- Covers a ring-shaped secondary winding and gives it an earthed outer surface, facing a 12 kV primary through resin.
- Winding: 136 mm outside, 72 mm bore, 68 mm wide.
- The primary passes through the bore and reaches 20.3 mm from the axis. Leave at least 12 mm for resin.
- An earth strap, 8 x 0.25 mm, comes out of the winding's rim at mid-width, runs round the outside for 233° and leaves. It must touch the earthed surface.
- Two leads in 3.5 mm sleeves leave 3° either side of where the strap comes out, 9 mm to one side of mid-width.
- Cured at 140 °C; 6,000 a year.

Bare turns would face the primary as a row of ridges, each drawing the field. A smooth earthed skin over them stops that.

Crepe paper tape stretches, so it lies flat both in the tight bore and round the rim. I half-lap it to 1.5 mm at the rim and make the last layer semiconducting. The earth strap goes on just before that layer, 0.4 mm below the surface, so the skin binds it down and is earthed along its whole run.

The finished ring is drawn with an even 1.5 mm of wrap: 139 mm outside, 71 mm wide and 69 mm in the bore, with 7 mm corners. In truth the laps crowd together toward the bore, where the same tape builds up to about 3 mm. That makes the ring about 73 mm wide near the bore, and the bore itself about 66 mm, which leaves 12.7 mm to the primary, still over the 12 mm asked. Gauge the bore after taping: under 64.7 mm, the resin is too thin. The tape is parted where the two leads and the strap come through.

CAD program (FreeCAD, mm):

```python
"""Protection wrap."""

import FreeCAD as App
import Part
from FreeCAD import Vector
from math import asin, cos, degrees, radians, sin, sqrt, tan

CORE_OD, CORE_ID, PROTECT_W = 125, 85, 55
CUSHION_T, CASE_T, CASE_DRAFT, WRAP_T = 1, 1.5, 0.5, 1.5
COIL_T = 3
COIL_HEAP = 1
CASED = CUSHION_T + CASE_T
WOUND, WRAPPED = CASED + COIL_T, CASED + COIL_T + WRAP_T
COVER = WRAPPED + COIL_HEAP
RING_R = CORE_OD / 2 + WRAPPED
CORE_R, CORE_BUILD = (CORE_OD + CORE_ID) / 4, (CORE_OD - CORE_ID) / 2
GAP_ANGLE, GAP_W, GAP_L = 57, 1.8, 10  # between a secondary's first turn and its last; angles are from X, about the ring's axis
EXIT_SPREAD, EXIT_ASIDE, EXIT_CLEAR, EXIT_RUN = 3, 9, 6, 15  # where its leads leave it
SLEEVE_D = 3.5
STRAP_W, STRAP_T, STRAP_BEND, STRAP_UNDER = 8, 0.25, 1, 0.4
STRAP_LEAVES = 70

ORIGIN, Z_AXIS = Vector(0, 0, 0), Vector(0, 0, 1)


def polar(radius, angle):
    return Vector(radius * cos(radians(angle)), radius * sin(radians(angle)), 0)


def half_cased(width, layer):
    """Half a core with a layer on it, drafted from the middle plane."""
    depth = width / 2 + layer
    slope = tan(radians(CASE_DRAFT))
    foot = CORE_BUILD / 2 + layer + width / 2 * slope
    top = foot - depth * slope
    section = Part.Face(Part.makePolygon([
        Vector(CORE_R - foot, 0, 0),
        Vector(CORE_R + foot, 0, 0),
        Vector(CORE_R + top, 0, depth),
        Vector(CORE_R - top, 0, depth),
        Vector(CORE_R - foot, 0, 0),
    ]))
    return section.revolve(ORIGIN, Z_AXIS, 360)


def over_coil(width, layer):
    """The solid ring that a wound core fills, to so far over the core's rim."""
    height = width + 2 * (layer + COIL_HEAP)
    base = Vector(0, 0, -height / 2)
    ring = Part.makeCylinder(CORE_OD / 2 + layer, height, base)
    ring = ring.cut(Part.makeCylinder(CORE_ID / 2 - layer - COIL_HEAP, height, base))
    return ring.makeFillet(layer, [e for e in ring.Edges if isinstance(e.Curve, Part.Circle)])


def strap_side(aside):
    """The edges of an earth strap's side, so far out from its middle line, with the gap along X."""
    on_core, on_ring = (CORE_OD + STRAP_T) / 2, RING_R - STRAP_UNDER - STRAP_T / 2
    to_bend = on_ring - STRAP_BEND
    centre = Vector(sqrt(to_bend**2 - STRAP_BEND**2), STRAP_BEND, 0)
    hoop_from = degrees(asin(STRAP_BEND / to_bend))
    hoop_to = 360 - STRAP_LEAVES - GAP_ANGLE

    bend_start = centre + polar(STRAP_BEND + aside, -90)
    bend_middle = centre + polar(STRAP_BEND + aside, (hoop_from - 90) / 2)
    hoop_start = polar(on_ring + aside, hoop_from)
    hoop_middle = polar(on_ring + aside, (hoop_from + hoop_to) / 2)
    hoop_end = polar(on_ring + aside, hoop_to)
    drop_end = hoop_end + polar(RING_R / 2, hoop_to + 90)  # well clear of the ring
    return [
        Part.LineSegment(Vector(on_core, -aside, 0), bend_start).toShape(),
        Part.Arc(bend_start, bend_middle, hoop_start).toShape(),
        Part.Arc(hoop_start, hoop_middle, hoop_end).toShape(),
        Part.LineSegment(hoop_end, drop_end).toShape(),
    ]


def make_earth_strap():
    outer, inner = strap_side(STRAP_T / 2), strap_side(-STRAP_T / 2)
    foot = Part.makeLine(inner[0].Vertexes[0].Point, outer[0].Vertexes[0].Point)
    tail = Part.makeLine(outer[-1].Vertexes[-1].Point, inner[-1].Vertexes[-1].Point)
    outline = Part.Wire(outer + [tail] + inner[::-1] + [foot])
    strap = Part.Face(outline).extrude(Vector(0, 0, STRAP_W))
    strap.translate(Vector(0, 0, -STRAP_W / 2))
    strap.rotate(ORIGIN, Z_AXIS, GAP_ANGLE)
    return strap


def make_wound_core(width):
    """A cased core and its winding, with the gap left open down to the case."""
    gap = Part.makeBox(2 * COVER, GAP_W, GAP_L, Vector(CORE_OD / 2 - COVER, -GAP_W / 2, -GAP_L / 2))
    gap.rotate(ORIGIN, Z_AXIS, GAP_ANGLE)
    half = half_cased(width, CASED)
    gap = gap.cut([half, half.mirror(ORIGIN, Z_AXIS)])
    # the first turn and the last part at the rim, and let the earth strap out
    return over_coil(width, WOUND).cut(gap)


def lead_rooms():
    """Room for the two secondary leads where they slant out through the wrap."""
    rooms = []
    for spread in (EXIT_SPREAD, -EXIT_SPREAD):
        angle = GAP_ANGLE + spread
        start = polar(RING_R - WRAP_T, angle) + Vector(0, 0, EXIT_ASIDE)
        clear = polar(RING_R + EXIT_CLEAR, angle) + Vector(0, 0, EXIT_ASIDE + EXIT_RUN)
        length = (clear - start).Length
        along = (clear - start).normalize()
        rooms.append(Part.makeCylinder(SLEEVE_D / 2, length + COIL_T, start - along * COIL_T, along))
    return rooms


width = PROTECT_W

wrap = over_coil(width, WRAPPED)
wrap = wrap.cut(make_wound_core(width))
wrap = wrap.cut(make_earth_strap())
wrap = wrap.cut(lead_rooms())

result = wrap.removeSplitter()
Part.show(result)
```
